Two 7007C bearings (outside 62 mm) at the nose of a router spindle need a housing that ties them to an aluminium body; 2,000 a year. From the body's front face, positive into the motor, their outer rings with a spacer run from -29 to +9 mm; the rear one may be supported only outside 56 mm. The body has a 94 mm bore and six tapped M5 holes on a 111 mm circle. A front cap, 100 mm across with an M80 x 1.5 internal thread, covers -38 to -17.7 mm and presses on the outer rings. Behind the bearings the shaft is 42 mm, and the winding starts at +20 mm. The bearings carry 758 N sideways and 1,185 N rearward. Everything must pass a 125 mm clamp, the temperature varies by 40 K, and the housing must come out again for a bearing change.

Steel comes first: an aluminium bore would open by 62 × 11.5e-6 × 40 = 0.029 mm more than the bearings when warm and let them creep. I take C45, turned, stress-relieved, ground and nickel plated. The 62 mm bore and the 93.98 mm spigot are ground in one holding, so the bearings follow the body's axis.

The bore ends at a shoulder open to 56 mm. Behind it a 3.5 mm baffle closes to 42.6 mm, 0.3 mm from the shaft, to hold the grease back from the motor. The nose stops 0.7 mm short of the bearings' front face, so the cap always clamps the rings, even narrow ones.

The flange is 124.6 mm across and 17 mm thick. Its six counterbores are 9 mm wide and just clear the 100 mm cap, so the screws can be reached with the cap on. Two M6 holes between them take jacking screws that push the housing off the body.

The model, in build123d:

```python
"""Front housing. z = 0 is the flange's front face, 17 mm ahead of the body's; +z runs into the motor. Housing seat for two 7007C.

A size named ..._AT is measured from the front cap's face, 21 mm ahead of z = 0.
"""

from build123d import *

BODY_D = 125
END_D = BODY_D - 0.4  # the flange passes through the router's clamp
EDGE, LEAD_IN = 0.5, 1  # chamfers
RELIEF_W, RELIEF_DEEP = 2.5, 0.3  # run-out for threading tool and grinding wheel
THREAD_DEEP = 1.15
SLIP = 0.02
RING_GAP = 0.3
SEAM = 0.2  # the smallest chamfers and gaps
CLEARANCE = {3: 3.4, 5: 5.5}
SCREW = 5
COUNTERBORE_D = 9
DUST_AT = -6
DUST_L = 7
LOCKNUT_L = 8
LOCKNUT_AT = DUST_AT + DUST_L
FRONT_OD = 62
FRONT_W = 14
FRONT_INNER_D, FRONT_OUTER_D, SPACER_L = 42, 56, 10  # abutments
FRONT_AT = LOCKNUT_AT + LOCKNUT_L
SHOULDER_AT = FRONT_AT + 2 * FRONT_W + SPACER_L
CAP_L = 21
FLANGE_L = 17
CAP_THREAD = 80
TAKE_UP = 0.7  # behind the cap, as each bearing may be 0.25 narrow
FLANGE_SCREWS, FLANGE_CIRCLE, FLANGE_SINK = 6, 111, 5.5
JACK = 6
JACK_ANGLES = (30, 210)
SPIGOT_D, SPIGOT_L, BAFFLE_L = 94, 14, 3.5
FLIP = Rot(180, 0, 0)


def half_section(*corners):
    """The sketch of a turned piece. A corner is (diameter, z) or (diameter, z, chamfer)."""
    with BuildSketch(Plane.XZ) as sketch:
        Polygon(*[(d / 2, z) for d, z, *_ in corners], align=None)
        for d, z, size in (corner for corner in corners if len(corner) == 3):
            chamfer(sketch.vertices().sort_by_distance((d / 2, z))[0], size)
    return sketch.sketch


def groove(d_from, d_floor, d_to, z, width=RELIEF_W):
    """The corners of a groove from z on; a negative width runs toward the nose."""
    return [(d_from, z), (d_floor, z), (d_floor, z + width), (d_to, z + width)]


def around(radius, angles, z=0):
    return [Rot(0, 0, angle) * Pos(radius, 0, z) for angle in angles]


nose, shoulder, end = FRONT_AT + TAKE_UP - CAP_L, SHOULDER_AT - CAP_L, FLANGE_L + SPIGOT_L
spigot, baffle = SPIGOT_D - SLIP, FRONT_INNER_D + 2 * RING_GAP
with BuildPart() as housing:
    revolve(half_section((FRONT_OD, nose, EDGE), (CAP_THREAD, nose, LEAD_IN),
                         *groove(CAP_THREAD, CAP_THREAD - 2 * THREAD_DEEP, END_D, -RELIEF_W)[:3], (END_D, 0, EDGE),
                         (END_D, FLANGE_L, SEAM), *groove(END_D, spigot - 2 * RELIEF_DEEP, spigot, FLANGE_L)[1:],
                         (spigot, end, LEAD_IN), (baffle, end), (baffle, end - BAFFLE_L), (FRONT_OUTER_D, end - BAFFLE_L),
                         *groove(FRONT_OUTER_D, FRONT_OD + 2 * RELIEF_DEEP, FRONT_OD, shoulder, -RELIEF_W)), Axis.Z)
    with Locations(FLIP), PolarLocations(FLANGE_CIRCLE / 2, FLANGE_SCREWS):
        CounterBoreHole(CLEARANCE[SCREW] / 2, COUNTERBORE_D / 2, FLANGE_SINK)
    with Locations(*around(FLANGE_CIRCLE / 2, JACK_ANGLES)), Locations(FLIP):
        CounterSinkHole(JACK / 2, JACK / 2 + EDGE, counter_sink_angle=90)

result = housing.part
```
